In a fire nozzle, water leaves through a ring between the barrel and a central body. Design that body.

Measure forward from the front face of the hub that carries it. The hub is aluminium, 16 mm across and 13 mm thick, with an M10 thread through it, held on three thin vanes. The barrel's bore is 50 mm and ends 32 mm forward. A sliding sleeve of 58.5 mm bore surrounds the barrel. When back, its front edge is 46 mm forward, and the body must not stand out beyond it.

The nozzle passes 1,500 L/min at about 35 m/s. With the sleeve back the water should spread as fog; with it forward the sleeve gathers a solid jet. Pressure reaches 16 bar. Grit up to 3.5 mm gets through the strainer. The body must come out from the front for cleaning. 40 a year.

The flow needs 0.025 / 35 = about 710 mm². A 40 mm body in the 50 mm bore leaves 707 mm² and a gap of 5 mm, wide enough for 3.5 mm grit. It is turned from 304 bar, which resists wear and dirty water.

From a 15 mm stem the body widens in a cone 20 mm long, so the water speeds up gradually. The 40 mm part spans the barrel's mouth. Ahead of it a 45° flare to 48 mm throws the water outward for fog. The gap to the sleeve there is at least 5.25 mm, no tighter than the orifice. The front ends 43 mm forward, inside the sleeve.

At 16 bar the water pushes with at most 1,257 mm² x 1.6 = 2.0 kN. Tightening to 12 Nm clamps the stem on the hub with about 6 kN, or 129 MPa in the 7.7 mm relief. A 6 mm hexagon socket in the front lets it be unscrewed.

CAD program (build123d, mm):

```python
"""Baffle. Tightened to 12 Nm, and taken out, with a hexagon key through the sleeve's mouth."""

import math
from build123d import *

X, Y, Z = Vector(1, 0, 0), Vector(0, 1, 0), Vector(0, 0, 1)  # z points forward, along the jet, from the hub's front face
CUT = Mode.SUBTRACT
BARREL_END = 212
WEB_FRONT = 180


def at_z(z):
    return Plane.XY.offset(z)


def spot(at, way=Z, x=None):
    """A place whose z axis points along way."""
    return Plane(Vector(at), x_dir=x or (Y if abs(Vector(way).X) > 0.9 else X), z_dir=way).location


def circle(d, angles, x=0, y=0):
    """Points on a bolt circle."""
    return [(x + d / 2 * math.cos(math.radians(a)), y + d / 2 * math.sin(math.radians(a))) for a in angles]


def outline(plane, corners):
    """A closed sketch through corners (u, v) or (u, v, radius)."""
    points, runs = [Vector(c[0], c[1]) for c in corners], []
    for k, (p, corner) in enumerate(zip(points, corners)):
        if len(corner) == 2:
            runs.append([p])
            continue
        a, b = (points[k - 1] - p).normalized(), (points[(k + 1) % len(points)] - p).normalized()
        half, r = math.radians(a.get_angle(b)) / 2, corner[2]
        runs.append([p + a * (r / math.tan(half)), p + (a + b).normalized() * (r / math.sin(half) - r), p + b * (r / math.tan(half))])
    with BuildSketch(plane) as sketch:
        with BuildLine():
            for k, run in enumerate(runs):
                if (runs[k - 1][-1] - run[0]).length > 1e-6:
                    Line(runs[k - 1][-1], run[0])
                if len(run) == 3:
                    ThreePointArc(*run)
        make_face()
    return sketch.sketch


def chamfered(profile):
    """Radius and z of a turned profile whose corners are (diameter, z) or (diameter, z, chamfer)."""
    points, out = [Vector(c[0] / 2, c[1]) for c in profile], []
    for k, (p, corner) in enumerate(zip(points, profile)):
        out += [p + (q - p).normalized() * corner[2] for q in (points[k - 1], points[(k + 1) % len(points)])] if len(corner) == 3 else [p]
    return [(p.X, p.Y) for p in out]


def spin(profile, mode=Mode.ADD):
    revolve(outline(Plane.XZ, chamfered(profile)), Axis.Z, mode=mode)


def rods(points, way, d, length, mode=Mode.ADD):
    with Locations(*[spot(p, way) for p in points]):
        Cylinder(d / 2, length, align=(Align.CENTER, Align.CENTER, Align.MIN), mode=mode)


def holes(points, way, d, depth):
    rods(points, way, d, depth, CUT)


def drilled(points, way, d, depth):
    """Blind holes that end in the drill's point."""
    holes(points, way, d, depth)
    with Locations(*[spot(Vector(p) + way * depth, way) for p in points]):
        Cone(d / 2, 0, 0.3 * d, align=(Align.CENTER, Align.CENTER, Align.MIN), mode=CUT)


def hexagon(flats, z0, z1, mode=Mode.ADD):
    extrude(outline(at_z(z0), circle(flats / math.cos(math.pi / 6), range(0, 360, 60))), z1 - z0, mode=mode)


BAFFLE_D, BAFFLE_HEAD = 40, 48
BAFFLE_THREAD, BAFFLE_RELIEF, BAFFLE_STEM = 10, 7.7, 15
BAFFLE_L = BARREL_END + 11 - WEB_FRONT
BAFFLE = [(0, -13), (BAFFLE_THREAD, -13, 1), (BAFFLE_THREAD, -2.5), (BAFFLE_RELIEF, -2.5), (BAFFLE_RELIEF, 0), (BAFFLE_STEM, 0), (BAFFLE_STEM, BAFFLE_L - 36),
          (BAFFLE_D, BAFFLE_L - 16), (BAFFLE_D, BAFFLE_L - 7), (BAFFLE_HEAD, BAFFLE_L - 3), (BAFFLE_HEAD, BAFFLE_L, 0.5), (0, BAFFLE_L)]
BAFFLE_KEY, BAFFLE_KEY_DEPTH = 6, 7

with BuildPart() as baffle:
    spin(BAFFLE)
    drilled([(0, 0, BAFFLE_L)], -Z, BAFFLE_KEY - 0.1, BAFFLE_KEY_DEPTH + 3)
    hexagon(BAFFLE_KEY, BAFFLE_L - BAFFLE_KEY_DEPTH, BAFFLE_L, CUT)

result = baffle.part
```
